- One of two grips that close side by side into a single handle on camping cookware.
- Datum: a point on the 4 mm wire's axis, 116 mm back from its tip; y runs to the tip. The wire's last 8 mm are flattened to 7.8 × 1.6 mm.
- The partner's far pad stops 12 mm to the side of this wire, its near pad at 12.4 mm. From them stand tabs 4.5 mm long, 10 mm wide and 1.8 mm thick, at y 124 and y 31.5, level with the wire. Chamfers take 0.6 mm off their tips above and below. They may arrive 2 mm high or low, and the near one on a tighter arc.
- Under the far tab is a pip 0.8 mm high and 1.6 mm wide, 1.9 to 3.7 mm from its pad. It must click in and hold.
- Folded, the partner's peg meets this grip's back at y 123, 5.8 mm from the wire. Its tip is 2.6 mm across and 2.2 mm long.
- Pouring puts 93 N lengthwise on the far tab. The pivots are 24 mm apart; play should stay under 2 degrees each way.
- Room: 5.4 mm below the wire's axis, 5.6 mm above.
- Hot, wet use.
- 100,000 a year.

Catching a misaligned tab and then holding it closely are opposite needs, so each socket has a wide mouth and a close throat. The mouths flare at 39 degrees over 1.5 mm, which adds 1.2 mm all round; with the tab's own chamfer that catches about 2 mm of error. The throats are 2.1 mm high and the sockets 5 mm deep.

The far throat is 11.2 mm long, so the tab has 0.6 mm each way: 0.6 / 24 is 1.4 degrees. The near one is 13.6 mm long for the tighter arc.

The far socket's floor is slit into a tongue 12 mm long, 5 mm wide and 1 mm thick behind its lip. It springs down for the pip, which drops into a window. The closing force is to be tested.

The material is heat-stabilised PA6-GF30, moulded over the wire, with one slide for the sockets and another for the 2.9 mm peg hole in the back. The near pad is relieved by 0.4 mm so that the far pads meet first.

The part in CadQuery (millimetres):

```python
"""Socket grip."""

import math

import cadquery as cq

WIRE_D = 4
ARM = 116  # from the pivot to the tip
FLAT_L, FLAT_CORNER = 8, 0.1  # the flattened tip keys the grip
FLAT_T, FLAT_W, FLAT_RUN = 0.4 * WIRE_D, 1.96 * WIRE_D, 1.2 * WIRE_D
SLEEVE_X = 12
GRIP_T, SPINE_H, DRAFT = 4, 3.8, 1  # above and below the wire's axis; degrees
GRIP_START, GRIP_END, SPINE_END = 7.5, 133.5, ARM + 3
PAD_W, WAIST_W, BULGE_W = SLEEVE_X, 4.2, 5.8
NEAR_PAD_W = PAD_W - 0.4  # relieved, so that the far pads meet first
NEAR_PAD_END, FAR_PAD_START, BULGE_END = 41, 109, 126.5
WAIST = [(NEAR_PAD_W, NEAR_PAD_END), (8, NEAR_PAD_END), (WAIST_W, 51), (WAIST_W, 104.5), (PAD_W, FAR_PAD_START)]
BACK = [(-BULGE_W, BULGE_END), (-BULGE_W, 112), (-WAIST_W, 100), (-WAIST_W, GRIP_START)]
WAIST_BLENDS, BACK_BLEND, TIP_KNEE = [3, 20, 14], 40, (3, 132)
BACK_RADII = [0, BACK_BLEND, BACK_BLEND, 0]
BACK_R, WAIST_R, SPINE_R, EDGE_R = 2.5, 1.2, 2, 0.6
GROOVE, GROOVE_DEPTH = [(PAD_W + 1, 24), (PAD_W + 1, 28), (2.5, 17)], 1
SUPPORTS, SUPPORT_STEP = (44, 70, 96), 5  # holes left by the pairs of pins that hold the wire in the mould
UNDER_PIN_D, SIDE_PIN_D = 3.6, 2.6  # the hollow ends of a pair reach more than half round the wire
TAB_T = 1.8
NEAR_TAB_Y, FAR_TAB_Y = 31.5, 124
TABS = [(NEAR_PAD_W, NEAR_TAB_Y), (PAD_W, FAR_TAB_Y)]
SOCKET_LENGTHS = (13.6, 11.2)  # the near tab comes in on a tighter arc
SOCKET_DEPTH, SOCKET_WALL, SOCKET_FLOOR, SOCKET_CORNER, TAB_PLAY = 5, 2, 3, 0.3, 0.3
SOCKET_H = TAB_T + TAB_PLAY
FLARE_L, FLARE = 1.5, 39  # the mouths open all round at so many degrees, and catch a tab that is 2 mm off
TONGUE_L, TONGUE_W, TONGUE_T, TONGUE_SLIT = 12, 5, 1, 1  # spring in the far socket's floor
TONGUE_LIP, WINDOW = 1.8, (2.5, 2.6)  # the detent clicks into a window behind the tongue's thick lip
TONGUE_ROOM = TONGUE_W + 2 * TONGUE_SLIT + 2 * SOCKET_CORNER
PEG_Y = 123
PIN_HOLE = 2.9
SKIRT = 2.6


def tapered(points, radii, height, taper=DRAFT):
    """A prism on counterclockwise points, with corners of these radii, that narrows by so many degrees."""
    points = [cq.Vector(*point) for point in points]
    sides = [(b - a).normalized() for a, b in zip(points, points[1:] + points[:1])]
    sections = []
    for z in (0, height):
        inset = abs(z) * math.tan(math.radians(taper))
        starts, ends = [], []
        for i, (point, radius) in enumerate(zip(points, radii)):
            before, after = sides[i - 1], sides[i]
            half_turn = before.cross(after).z / (1 + before.dot(after))  # its tangent
            trim = radius * abs(half_turn) if radius else inset * half_turn
            level = point + cq.Vector(0, 0, z)
            starts.append(level - before * trim + cq.Vector(-before.y, before.x) * inset)
            ends.append(level + after * trim + cq.Vector(-after.y, after.x) * inset)
        edges = []
        for i, radius in enumerate(radii):
            if radius:
                edges.append(cq.Edge.makeTangentArc(starts[i], sides[i - 1], ends[i]))
            edges.append(cq.Edge.makeLine(ends[i], starts[(i + 1) % len(starts)]))
        sections.append(cq.Wire.assembleEdges(edges))
    return cq.Workplane(obj=cq.Solid.makeLoft(sections, True))


def rounded_rect(length, width, radius):
    return cq.Sketch().rect(length, width).vertices().fillet(radius)


def make_pot_wire():
    """The wire's arm, with its flattened tip."""
    flat_start = ARM - FLAT_L
    blank = rounded_rect(WIRE_D + FLAT_CORNER, WIRE_D + FLAT_CORNER, WIRE_D / 2)
    flat = rounded_rect(FLAT_W, FLAT_T, FLAT_CORNER)
    arm = cq.Workplane("XZ").circle(WIRE_D / 2).extrude(FLAT_RUN - flat_start)
    neck = (
        cq.Workplane("XZ", origin=(0, flat_start - FLAT_RUN, 0))
        .placeSketch(blank, flat.moved(cq.Location(cq.Vector(0, 0, -FLAT_RUN))))
        .loft()
    )
    tip = cq.Workplane("XZ", origin=(0, flat_start, 0)).placeSketch(flat).extrude(-FLAT_L)
    return arm.union(neck).union(tip)


def grip_spine():
    """The rib under a grip that holds the wire."""
    outline = BACK + [(-x, y) for x, y in reversed(BACK)]
    spine = tapered(outline, 2 * BACK_RADII, -SPINE_H)
    spine = spine.faces("<Z").edges("not (<Y or >Y)").fillet(SPINE_R)
    core = cq.Workplane().box(PAD_W, PAD_W, 2 * SPINE_H, centered=False)
    return spine.cut(core.translate((SKIRT - BULGE_W, SPINE_END, -2 * SPINE_H)))  # cored out beyond the wire


def side_pins():
    """The mould's pins that hold the wire from the grip's back."""
    return (
        cq.Workplane("YZ")
        .pushPoints([(y + SUPPORT_STEP, 0) for y in SUPPORTS])
        .circle(SIDE_PIN_D / 2)
        .extrude(-BULGE_W)
    )


def grip_body():
    """The grip without its sockets, with the pads toward +x."""
    # two pads and the waist
    outline = BACK + [(NEAR_PAD_W, GRIP_START)] + WAIST + [(PAD_W, GRIP_END), TIP_KNEE]
    radii = BACK_RADII + [0] + [0, *WAIST_BLENDS, 0] + [0, 0]
    grip = tapered(outline, radii, GRIP_T)
    grip = grip.faces(">Z").edges().filter(lambda e: e.Center().x < 1 - WAIST_W).fillet(BACK_R)
    grip = (
        grip.faces(">Z")
        .edges()
        .filter(lambda e: e.Center().x > 0 and NEAR_PAD_END - 1 < e.Center().y < FAR_PAD_START + 1)
        .fillet(WAIST_R)
    )
    grip = (
        grip.faces(">Z")
        .edges()
        .filter(lambda e: not GRIP_START + 1 < e.Center().y < BULGE_END or e.Center().x > NEAR_PAD_W - 1)
        .fillet(EDGE_R)
    )
    # thumb groove
    groove = cq.Workplane(origin=(0, 0, GRIP_T)).polyline(GROOVE).close().extrude(-GROOVE_DEPTH)
    under_pins = cq.Workplane().pushPoints([(0, y) for y in SUPPORTS]).circle(UNDER_PIN_D / 2).extrude(-SPINE_H)
    return grip.cut(groove).union(grip_spine()).cut(under_pins).cut(side_pins())


def pocket(x, y, length, depth, taper):
    """A tapered room of the sockets' height, from the throat at x along the x axis."""
    a, b = length / 2, SOCKET_H / 2
    room = tapered([(-a, -b), (a, -b), (a, b), (-a, b)], 4 * [SOCKET_CORNER], depth, taper)
    return cq.Workplane(obj=room.val().moved(cq.Location(cq.Plane.named("YZ", (x, y, 0)))))


def sockets(out=1):
    """The flared pockets for the tabs and the room over the tongue, reaching out past the pads' face."""
    pockets = pocket(PAD_W - FLARE_L, FAR_TAB_Y, TONGUE_ROOM, FLARE_L - TONGUE_L, DRAFT / 2)
    for (x, y), length in zip(TABS, SOCKET_LENGTHS):
        throat = pocket(x - FLARE_L, y, length, FLARE_L - SOCKET_DEPTH, DRAFT / 2)
        mouth = pocket(x - FLARE_L, y, length, FLARE_L + out, -FLARE)
        pockets = pockets.union(throat).union(mouth)
    return pockets


def pin_hole(out=1):
    """The hole for the peg's tip, reaching out past the grip's back."""
    return cq.Workplane("YZ", origin=(SKIRT - BULGE_W, PEG_Y, 0)).circle(PIN_HOLE / 2).extrude(-SKIRT - out)


# floors of the sockets, and the tongue
floor_l = TONGUE_L + SOCKET_WALL
floors = (
    cq.Workplane(origin=(PAD_W - floor_l / 2, FAR_TAB_Y, 0))
    .rect(floor_l, TONGUE_ROOM + 2 * SOCKET_WALL)
    .extrude(-SOCKET_FLOOR)
)
for (x, y), length in zip(TABS, SOCKET_LENGTHS):
    floor_l = SOCKET_DEPTH + SOCKET_WALL
    floors = floors.union(
        cq.Workplane(origin=(x - floor_l / 2, y, 0))
        .rect(floor_l, length + 2 * SOCKET_WALL)
        .extrude(-SOCKET_FLOOR)
    )
slits = (
    cq.Workplane(origin=(PAD_W, FAR_TAB_Y, 0))
    .rarray(1, TONGUE_W + TONGUE_SLIT, 1, 2)
    .slot2D(2 * TONGUE_L, TONGUE_SLIT)
    .extrude(-SOCKET_FLOOR)
)
window = (
    cq.Workplane(origin=(PAD_W - TONGUE_LIP - WINDOW[0] / 2, FAR_TAB_Y, 0))
    .placeSketch(rounded_rect(*WINDOW, SOCKET_CORNER))
    .extrude(-SOCKET_FLOOR)
)
floors = floors.cut(slits).cut(window)

# the tongue is thin behind its lip
thin_l = TONGUE_L - TONGUE_LIP - TONGUE_SLIT / 2
relief = (
    cq.Workplane(origin=(PAD_W - TONGUE_LIP - thin_l / 2, FAR_TAB_Y, -SOCKET_H / 2 - TONGUE_T))
    .rect(thin_l, TONGUE_W + TONGUE_SLIT)
    .extrude(-SOCKET_FLOOR)
)

result = grip_body().union(floors).cut(relief).cut(sockets()).cut(pin_hole()).cut(make_pot_wire())
```
